A small quadcopter carries its computer and radios, about 0.1 kg with their mast, on an upper deck; six are needed a year, and one design must serve three differently equipped craft. From the craft's centre, six M3 pillars stand 24 mm to each side at 81 mm ahead, level and 81 mm behind; the computer, 40 × 62 mm, sits in the centre, a satellite receiver's mast has a 20 mm foot with two M2 screws 14 mm apart across the craft, 72 mm behind the centre on two craft and 72 mm ahead on the third, and some carry a 36 × 30 mm radio module centred 101 mm behind. Leads climb from the boards below between computer and mast, and the propellers sweep to within 38 mm of the centre line.

The load is light, so stiffness for its weight and clean holes matter most. I rout the plate from 2 mm phenolic laminate, which doesn't conduct under the electronics or screen the aerials.

The body is 58 × 173 mm. Its half width of 29 mm carries the pillars and stays 9 mm clear of the propellers. A 36 mm wide tail runs out to 116 mm, exactly under the far edge of the radio module.

Mast holes are drilled at both ends, so one plate serves all three craft. They are 3.7 mm, for pressed-in M2 nuts, because 2 mm of laminate would not hold a thread.

Windows of 14 × 18 mm, 48 mm ahead and behind, pass the leads between the computer's edge and the mast's foot. A third, 20 × 43.4 mm, takes out weight beneath the computer. Inside corners have a 4 mm radius that the cutter can follow.

The part in FreeCAD (millimetres):

```python
"""Craft top plate."""

import FreeCAD as App
import Part
from FreeCAD import Vector

SIDES = (-1, 1)
M3_PIN = 3.2
PRESS_NUT_HOLE = 3.7
SOCKET_SCREWS = ((-7, 0), (7, 0))
CRAFT_BODY = (58, 173)
CRAFT_ROUND = 4
PILLARS = [(s * 24, y) for y in (-81, 0, 81) for s in SIDES]
LID_T, LID_TAIL, LID_TAIL_W, LID_WINDOW, LID_WINDOW_Y, LID_MAST_Y = 2, 116, 36, (14, 18), 48, 72
COMPUTER = (40, 62, 18)


def rounded_plate(width, length, y=0):
    """Plate with round corners, centred on (0, y)."""
    box = Part.makeBox(width, length, LID_T, Vector(-width / 2, y - length / 2, 0))
    corners = [e for e in box.Edges if abs(e.CenterOfMass.z - LID_T / 2) < 1e-4]
    return box.makeFillet(CRAFT_ROUND, corners)


def hole(diameter, x, y):
    return Part.makeCylinder(diameter / 2, LID_T + 2, Vector(x, y, -1))


plate = rounded_plate(*CRAFT_BODY)
plate = plate.fuse(rounded_plate(LID_TAIL_W, LID_TAIL, LID_TAIL / 2)).removeSplitter()

# Corners that a round cutter can't reach
inside_corners = [
    e for e in plate.Edges
    if abs(e.CenterOfMass.z - LID_T / 2) < 1e-4
    and abs(abs(e.CenterOfMass.x) - LID_TAIL_W / 2) < 1e-4
    and abs(e.CenterOfMass.y - CRAFT_BODY[1] / 2) < 1e-4
]
plate = plate.makeFillet(CRAFT_ROUND, inside_corners)

cuts = [rounded_plate(*LID_WINDOW, s * LID_WINDOW_Y) for s in SIDES]
cuts.append(rounded_plate(COMPUTER[0] / 2, COMPUTER[1] * 0.7))
cuts += [hole(M3_PIN, x, y) for x, y in PILLARS]
cuts += [hole(PRESS_NUT_HOLE, x, s * LID_MAST_Y + y) for s in SIDES for x, y in SOCKET_SCREWS]

result = plate.cut(cuts)
Part.show(result)
```
